Rear half of the insulating case of a 720 V busbar current transformer; 20,000 a year, 50 °C air. Sizes in mm from seam, base and centreline.
- Front half: 144 wide to height 130, head 94 wide, top 159; rim rebate 1.0–2.4 inside the outline, 2.7 deep; window wall thinned to 1.0 for 12.2.
- Conductors, centre height 72, either way up: 100×20, 80×44, 60×60, cable 85; creepage to coil 14.
- Coil: bore 109, outside 138.5, reaching 13.5 back, on 10 mm foam squeezed by a third.
- Case screws 2.9: x ±56, heights 19 and 123, entering 10.5.
- Terminals 12×2.5: x ±38.5, top 149, 16 back.
- Shutter runners 2×1.5: height 155.7, 20.1 back, travel 13.
- Cover leg 7×1.5: 17.3 back, catching 11 below the top.
- Feet 15.5×1.5: pairs 80.5 apart, sides and base.
- Three M5 square nuts: height 130.3, 27.5 back, pitch 10, lifting 300 N.

Insulation, many fine seats and 20,000 a year call for an injection moulding in flame-retardant polycarbonate. It draws along the window with 0.5° draft; a top slide forms the upright holes.

The window wall is 2.4 mm thick and continues as a 12 mm sleeve over the front half's thinned wall. From bar to coil the path is 1.0 + 12 + 1.0 = 14 mm of surface, then an air gap. A 1 mm lip, 2.5 high, enters the rim's rebate.

The floor lies 20.3 mm behind the seam. That leaves 6.8 mm for the foam, a squeeze of 32%. Bosses 11.5 mm long with 2.45 mm pilots let the screws form their own thread.

The lug stands 10 mm out, so the busbar screws pass outside the face. Its pull goes into a wall thickened from 2.2 to 3 mm and four braces that reach from window wall to deck. Foot slots are 16 x 1.8 mm and 12 deep. Grooves open to the seam take terminals and runners, so they need no slides.

CAD program (build123d, mm):

```python
"""Rear shell."""

from math import atan2, degrees, radians, tan
from build123d import *

WIDTH, DEPTH, HEIGHT = 144, 45, 163.5
SHOULDER_Z, NECK_Z, HEAD_Z, HEAD_W = 130, 138.5, 159, 94
CORNER_R, EDGE_R = 3, 1.5
WALL, ROOT_R, RIB, DRAFT, PLAY = 2.2, 0.5, 1.5, 0.5, 0.2
LIP_T, LIP_H = 1, 2.5
WINDOW_WALL, WINDOW_LAP = 2.4, 12  # over 14 of creepage from bar to coil
FACE = DEPTH / 2
FLOOR = FACE - WALL
PANEL, PANEL_R, PANEL_DEEP = 105, 15, 0.15
AXIS_Z, CABLE_D, STEP_R = 72, 85.5, 0.5
STEPS = [(101, 22), (81, 45), (62, 62), (45, 81), (22, 101)]
FOOT_PITCH, FOOT_W, FOOT_T, FOOT_EDGE = 80.5, 16, 1.8, 3.4
FOOT_DEEP = 12
WELLS = [(x, z) for z in (19, 123) for x in (-56, 56)]
WELL_D = 7.5
BOSS_D, BOSS_L, PILOT_D = 6.5, 11.5, 2.45
LUG_Z, LUG_W, LUG_H, LUG_OUT, LUG_R, LUG_DRAFT = 130.3, 33, 8.4, 10, 1.5, 2
NUT_PITCH, NUT_W, NUT_H, LUG_HOLE = 10, 8.4, 4.4, 5.5
NUT_DEEP, CRUSH_R = 9, 0.4
GUSSET_T, GUSSET_Z = 2, 141.6
BRACE_X, BRACE_T, BACKING_W, BACKING_T = (5, 12.2), 2, 44, 0.8
GROOVE_Z, GROOVE_PITCH, GROOVE_W, GROOVE_DEEP, GROOVES = 140, 4.6, 2.4, 0.8, 4
FLUTE_R, FLUTE_DEEP, FIELD_W = 10, 1, 11
ENTRY_X, ENTRY_Z, ENTRY_W, ENTRY_H, ENTRY_R = 39, 152.2, 11.5, 6, 2.2
SEAL_X, SEAL_Z, SEAL_D, SEAL_SLOT = -15, 152.5, 2, 4.5
SEAL_Y, SEAL_BOSS = -19, 4.4
CORE_ID = 121
CORE_OD = 129.5
CORE_W = 18
CAP_T = 0.9
CAP_PLAY = 0.3
WIRE_D = 1.4
WRAP_T = 0.3
COIL_PLAY = 0.25
BUILD = 3
COIL_R = (CORE_ID + CORE_OD) / 4
CAP_W = (CORE_OD - CORE_ID) / 2 + 2 * (CAP_PLAY + CAP_T)
CAP_H = CORE_W / 2 + CAP_PLAY + CAP_T
WINDING_R = COIL_R + CAP_W / 2 + BUILD
COIL_FACE = CAP_H + BUILD + WRAP_T
TERMINAL_X, TERMINAL_Z = 38.5, 149
TERMINAL_L = 32
TERMINAL_W = 12
TERMINAL_T = 2.5
TERMINAL_R = 1.25
TAG_W = 4
POCKET_X, POCKET_Z, POCKET_W, CHANNEL_W = 30.5, 139, 10.4, 9
SHUTTER_L = 16
SHUTTER_W = 37
SHUTTER_H = 7
SHUTTER_T = 1.5
STROKE = 13
RUNNER_T = 1.5
RUNNER_DOWN = 2.4
TONGUE_W = 3
STOP_W = 15
PIP_X, PIP_W, PIP_H, PIP_FLANK = 19.2, 2.2, 0.7, 50
SHUTTER_Z = HEAD_Z - PLAY
RUNNER_Y = FLOOR - PLAY
RUNNER_Z = SHUTTER_Z - RUNNER_DOWN - RUNNER_T / 2
RUNNER_L = HEAD_W / 2 - PIP_X + PIP_W / 2 + PLAY
STOP_X = POCKET_X + (FLOOR - STOP_W / 2) * tan(radians(DRAFT)) - STROKE
TRACK_H = RUNNER_T + 4 * PLAY
COVER_T = 1.5
LEG_Y = 18
LEG_W = 7
LEG_T = 1.5
LEG_L = 11
BARB = 0.9
BOLT_Y = -6
BOLT_W = 4
BOLT_T = 2
BOLT_X = STOP_X + 2 * PLAY + BOLT_T / 2
COVER_Z = HEAD_Z - (LEG_Y - COVER_T) * tan(radians(DRAFT))
SIDES = (-1, 1)
LEFT = (Align.MIN, Align.CENTER)
STANDING = (Align.CENTER, Align.MIN)


def drafted(section, start, end, angle=DRAFT, plane=Plane.XZ):
    """A section extruded from one depth to another, narrowing by the draft on its way."""
    root, prisms = plane.offset(start), []
    for island in section.faces():
        with BuildPart() as prism:
            with BuildSketch(root):
                add(island)
            extrude(amount=end - start)
            draft(prism.faces() - prism.faces().filter_by(plane), root, angle if end > start else -angle)
        prisms += prism.solids()
    return Part(prisms)


def outline(inset=0):
    with BuildSketch() as case:
        half = [(WIDTH / 2, 0), (WIDTH / 2, SHOULDER_Z), (HEAD_W / 2, NECK_Z), (HEAD_W / 2, HEAD_Z)]
        Polygon(*half, *[(-x, z) for x, z in reversed(half)], align=None)
        if inset:
            offset(amount=-inset, kind=Kind.INTERSECTION)
        fillet(case.vertices().sort_by(Axis.Y)[:4], CORNER_R - inset)
    return case.sketch


def window(grow=0):
    with BuildSketch() as opening:
        with Locations((0, AXIS_Z)):
            Circle(CABLE_D / 2 + grow)
            for w, h in STEPS:
                RectangleRounded(w + 2 * grow, h + 2 * grow, STEP_R + grow)
    return opening.sketch


def foot_slots(grow=0):
    with BuildSketch() as slots:
        with Locations((0, AXIS_Z)), PolarLocations(WIDTH / 2 - FOOT_EDGE, 3, 180, 270), GridLocations(0, FOOT_PITCH, 1, 2):
            Rectangle(FOOT_T + 2 * grow, FOOT_W + 2 * grow)
    return slots.sketch


def at_wells(diameter):
    with BuildSketch() as circles:
        with Locations(*WELLS):
            Circle(diameter / 2)
    return circles.sketch


def pair(x, z, w, h, align=Align.CENTER):
    """A rectangle at the right end of the head, and its twin at the left."""
    with BuildSketch() as twins:
        with Locations((x, z)):
            Rectangle(w, h, align=align)
        mirror(about=Plane.YZ)
    return twins.sketch


def seam_lip(play=0):
    """The lap round the case that locates the shells. It runs up past the terminals and stops under the shutters."""
    with BuildSketch() as lip:
        add(outline(WALL - LIP_T - play))
        add(outline(WALL + play), mode=Mode.SUBTRACT)
        add(pair(HEAD_W / 2, TERMINAL_Z + LIP_T + play, 2 * (SHUTTER_L + RIB - play), DEPTH, STANDING), mode=Mode.SUBTRACT)
    return lip.sketch


def window_lip(play=0):
    """The rear shell's sleeve, which goes over the front shell's window wall."""
    with BuildSketch() as lip:
        add(window(WINDOW_WALL + 2 * play))
        add(window(LIP_T + PLAY - play), mode=Mode.SUBTRACT)
    return lip.sketch


def lug():
    with BuildPart() as block:
        with BuildSketch(mode=Mode.PRIVATE) as gussets:
            with Locations((0, LUG_Z)), GridLocations(NUT_PITCH, 0, 4, 1):
                Rectangle(GUSSET_T, GUSSET_Z - LUG_Z, align=STANDING)
        add(drafted(gussets.sketch, FACE - WALL / 2, FACE + LUG_OUT))
        nose_z = LUG_Z + LUG_H / 2 - LUG_OUT * tan(radians(LUG_DRAFT))
        with BuildSketch(Plane.YZ):
            Polygon((-FACE, GUSSET_Z), (-FACE - LUG_OUT, GUSSET_Z), (-FACE - LUG_OUT, nose_z), align=None)
        extrude(amount=LUG_W, both=True, mode=Mode.SUBTRACT)
        with BuildSketch(Plane.XZ.offset(FACE)), Locations((0, LUG_Z)):
            RectangleRounded(LUG_W, LUG_H, LUG_R)
        extrude(amount=LUG_OUT, taper=LUG_DRAFT)
        with BuildSketch(mode=Mode.PRIVATE) as pockets:
            with Locations((0, LUG_Z)), GridLocations(NUT_PITCH, 0, 3, 1):
                Rectangle(NUT_W, NUT_H)
        add(drafted(pockets.sketch, FACE + LUG_OUT, FACE + LUG_OUT - NUT_DEEP), mode=Mode.SUBTRACT)
        # Crush ribs hold a nut that is pushed home
        with BuildSketch(Plane.XZ.offset(FACE)), Locations((0, LUG_Z)), GridLocations(NUT_PITCH, 0, 3, 1), GridLocations(NUT_W, 0, 2, 1):
            Circle(CRUSH_R)
        extrude(amount=LUG_OUT / 2, taper=3)
    return block.part


def top_holes(seal, top=HEIGHT):
    """The upright holes of a shell: for the busbar screws, the cover's leg and bolts, and the seal wire."""
    with BuildPart() as holes:
        with BuildSketch(Plane.XY.offset(top)), Locations((0, -FACE - LUG_OUT / 2)), GridLocations(NUT_PITCH, 0, 3, 1):
            Circle(LUG_HOLE / 2)
        extrude(amount=LUG_Z - LUG_H / 2 - top)
        with BuildSketch(Plane.XY.offset(top)):
            with Locations((0, LEG_T / 2 - LEG_Y)):
                Rectangle(LEG_W + 2 * PLAY, LEG_T + 2 * (BARB + PLAY))
            if seal:
                with Locations((0, BOLT_Y)), GridLocations(2 * BOLT_X, 0, 2, 1):
                    Rectangle(BOLT_T + 2 * PLAY, BOLT_W + PLAY)
        extrude(amount=HEAD_Z - WALL - ROOT_R - top)
        if seal:
            with BuildSketch(Plane.XY.offset(top)), Locations((SEAL_X, SEAL_Y)):
                Circle(SEAL_D / 2)
            extrude(amount=SEAL_Z - top, taper=DRAFT)
    return holes.part


def seal_slot():
    """The blind slot in the head's face that the seal wire's upright hole runs into."""
    with BuildSketch() as slot, Locations((SEAL_X, SEAL_Z)):
        SlotOverall(SEAL_SLOT, SEAL_D, rotation=90)
    return drafted(slot.sketch, FACE, -SEAL_Y - SEAL_D / 2)


def pip():
    with BuildSketch() as tooth:
        Trapezoid(PIP_W, PIP_H, PIP_FLANK, align=STANDING)
    return tooth.sketch


def dimples():
    """The seats of the shutters' pips, shut and open."""
    with BuildPart() as seats:
        with BuildSketch(Plane.XY.offset(RUNNER_Z)), Locations(*[(side * x, -RUNNER_Y) for side in SIDES for x in (PIP_X, PIP_X + STROKE)]):
            add(pip(), rotation=180)
        extrude(amount=RUNNER_T / 2 + PLAY, both=True)
    return seats.part


def shell(seal):
    """What both shells share. The seam is y = 0, the face looks toward -y."""
    with BuildPart() as hollow:
        add(drafted(outline(WALL), 0, FLOOR))
        fillet(hollow.faces().sort_by(Axis.Y)[0].edges(), ROOT_R)
        add(drafted(window(WINDOW_WALL), 0, FLOOR, -DRAFT), mode=Mode.SUBTRACT)
        add(drafted(foot_slots(RIB), FLOOR, FACE - FOOT_DEEP - RIB), mode=Mode.SUBTRACT)
        # Ribs tie the bosses to the wall and centre the coil
        with BuildSketch(mode=Mode.PRIVATE) as ribs:
            with Locations((0, AXIS_Z)):
                for x, z in WELLS:
                    Rectangle(WIDTH, RIB, rotation=degrees(atan2(z - AXIS_Z, x)), align=LEFT)
                Circle(WINDING_R + WRAP_T + COIL_PLAY, mode=Mode.SUBTRACT)
        add(drafted(ribs.sketch, FLOOR, LIP_H + RIB), mode=Mode.SUBTRACT)
        # Behind the lug the wall is thicker, and braces carry its load into window wall and deck
        brace_z = AXIS_Z + STEPS[0][0] / 2 + STEP_R
        with BuildSketch(Plane.XZ.offset(FLOOR)), Locations((0, brace_z)):
            Rectangle(BACKING_W, TERMINAL_Z - WALL - brace_z, align=STANDING)
        extrude(amount=-BACKING_T, taper=60, mode=Mode.SUBTRACT)
        for x in BRACE_X:
            add(drafted(pair(x, brace_z, BRACE_T, HEAD_Z - brace_z, STANDING), FLOOR, COIL_FACE + WIRE_D), mode=Mode.SUBTRACT)
        # Blocks for the terminal pockets
        blocks = pair(POCKET_X, POCKET_Z, SHUTTER_L, RUNNER_Z - POCKET_Z, Align.MIN)
        add(drafted(blocks, FLOOR, 0), mode=Mode.SUBTRACT)
        if seal:
            # A boss walls the seal wire's passage off from the live parts
            with BuildSketch(mode=Mode.PRIVATE) as boss, Locations((SEAL_X, HEAD_Z)):
                SlotOverall(2 * (HEAD_Z - SEAL_Z) + SEAL_SLOT + SEAL_BOSS - SEAL_D, SEAL_BOSS, rotation=90)
            add(drafted(boss.sketch, FLOOR, -SEAL_Y - SEAL_BOSS / 2), mode=Mode.SUBTRACT)

    with BuildPart() as half:
        add(drafted(outline(), 0, FACE))
        fillet(half.faces().sort_by(Axis.Y)[0].edges(), EDGE_R)
        add(hollow.part, mode=Mode.SUBTRACT)
        add(drafted(window(), 0, FACE, -DRAFT), mode=Mode.SUBTRACT)
        add(drafted(foot_slots(), FACE, FACE - FOOT_DEEP), mode=Mode.SUBTRACT)
        # Shallow field round the window, whose edge is rounded
        with BuildSketch(Plane.XZ.offset(FACE)), Locations((0, AXIS_Z)):
            RectangleRounded(PANEL, PANEL, PANEL_R)
        extrude(amount=-PANEL_DEEP, mode=Mode.SUBTRACT)
        field = half.faces(Select.LAST).filter_by(Plane.XZ).sort_by(Axis.Y)[-1]
        fillet(field.inner_wires()[0].edges(), STEP_R)

        # Clamp wells, terminal slots, closed rooms for the screw tips and tracks for the runners
        slot_z, slot_h = TERMINAL_Z - TERMINAL_T / 2, TERMINAL_T + 2 * PLAY
        with BuildSketch(mode=Mode.PRIVATE) as pockets:
            add(pair(TERMINAL_X, slot_z, POCKET_W, RUNNER_Z - slot_z, STANDING))
            add(pair(TERMINAL_X, slot_z, CHANNEL_W, slot_h + 3 * RIB))
            add(pair(TERMINAL_X, POCKET_Z + RIB, POCKET_W, slot_z - slot_h / 2 - POCKET_Z - 2 * RIB, STANDING))
            add(pair(HEAD_W / 2, RUNNER_Z, 2 * (RUNNER_L + 2 * PLAY), TRACK_H))
        add(drafted(pockets.sketch, 0, FLOOR), mode=Mode.SUBTRACT)
        # A shelf leads the wire from its entry down onto the terminal
        add(drafted(pair(TERMINAL_X, ENTRY_Z - ENTRY_H / 2 - RIB, TERMINAL_W, RIB, STANDING), FLOOR, TERMINAL_L / 2 + PLAY))
        add(drafted(pair(TERMINAL_X, slot_z, TERMINAL_W + 2 * PLAY, slot_h), 0, TERMINAL_L / 2 + PLAY), mode=Mode.SUBTRACT)
        add(drafted(pair(POCKET_X, slot_z, 2 * WALL, slot_h), 0, TAG_W / 2 + TERMINAL_R), mode=Mode.SUBTRACT)
        add(dimples(), mode=Mode.SUBTRACT)
        # Bays for the shutters, through deck and end wall; a barrier stays between each shutter's skirt and the clamps
        sill_z = SHUTTER_Z - SHUTTER_H - 2 * PLAY
        with BuildSketch(mode=Mode.PRIVATE) as bays:
            add(pair(HEAD_W / 2, RUNNER_Z, 2 * SHUTTER_L + 1.5 * PLAY, SHUTTER_H, STANDING))
            add(pair(HEAD_W / 2, sill_z, 2 * (SHUTTER_T + 3 * PLAY), SHUTTER_H, STANDING))
        add(drafted(bays.sketch, 0, SHUTTER_W / 2 + PLAY), mode=Mode.SUBTRACT)
        # Notches in the pocket walls guide the shutters' tongues
        add(drafted(pair(TERMINAL_X, sill_z, SHUTTER_L + WALL, RUNNER_Z - sill_z, STANDING), 0, TONGUE_W / 2 + 2 * PLAY), mode=Mode.SUBTRACT)

        # Grooves of the head, with a marking field under each wire entry
        with BuildSketch(Plane.XZ.offset(FACE)):
            with Locations(*[(0, GROOVE_Z + i * GROOVE_PITCH) for i in range(GROOVES)]):
                Rectangle(HEAD_W, GROOVE_W)
            add(pair(ENTRY_X, GROOVE_Z + GROOVE_PITCH, FIELD_W, GROOVE_PITCH), mode=Mode.SUBTRACT)
        extrude(amount=-GROOVE_DEEP, mode=Mode.SUBTRACT)
        # A flute clears the head of the middle busbar screw
        with BuildSketch(Plane.XY.offset(LUG_Z + LUG_H / 2)), Locations((0, FLUTE_DEEP - FACE - FLUTE_R)):
            Circle(FLUTE_R)
        extrude(amount=HEAD_Z - LUG_Z, mode=Mode.SUBTRACT)
        # Wire entries, and the seal wire's way out
        with BuildSketch(Plane.XZ.offset(FACE)):
            with Locations((0, ENTRY_Z)), GridLocations(2 * ENTRY_X, 0, 2, 1):
                RectangleRounded(ENTRY_W, ENTRY_H, ENTRY_R)
        extrude(amount=-WALL, mode=Mode.SUBTRACT)
        if seal:
            add(seal_slot(), mode=Mode.SUBTRACT)
        # The ledge that the cover's barb slides down and catches under
        nose, under = -LEG_Y - PLAY / 2, COVER_Z - LEG_L
        with BuildSketch(Plane.YZ):
            Polygon((-FLOOR, under), (nose, under), (nose, under + LIP_T), (-FLOOR, under + LIP_T + WALL), align=None)
        extrude(amount=BRACE_X[0], both=True)
        add(lug())
        add(top_holes(seal), mode=Mode.SUBTRACT)
    return half.part


# Its face repeats the front one, less the seal slot; it carries the screw bosses and the lips
with BuildPart() as rear:
    add(shell(seal=False))
    add(drafted(at_wells(WELL_D + 2 * RIB), FLOOR, BOSS_L - RIB))
    add(drafted(at_wells(BOSS_D), BOSS_L, 0))
    add(drafted(at_wells(WELL_D), FACE, BOSS_L), mode=Mode.SUBTRACT)
    add(drafted(at_wells(PILOT_D), 0, BOSS_L), mode=Mode.SUBTRACT)
    with BuildSketch(Plane.XZ):
        add(seam_lip())
    extrude(amount=-LIP_H)
    add(drafted(window_lip(), 0, -WINDOW_LAP))

result = rear.part
```
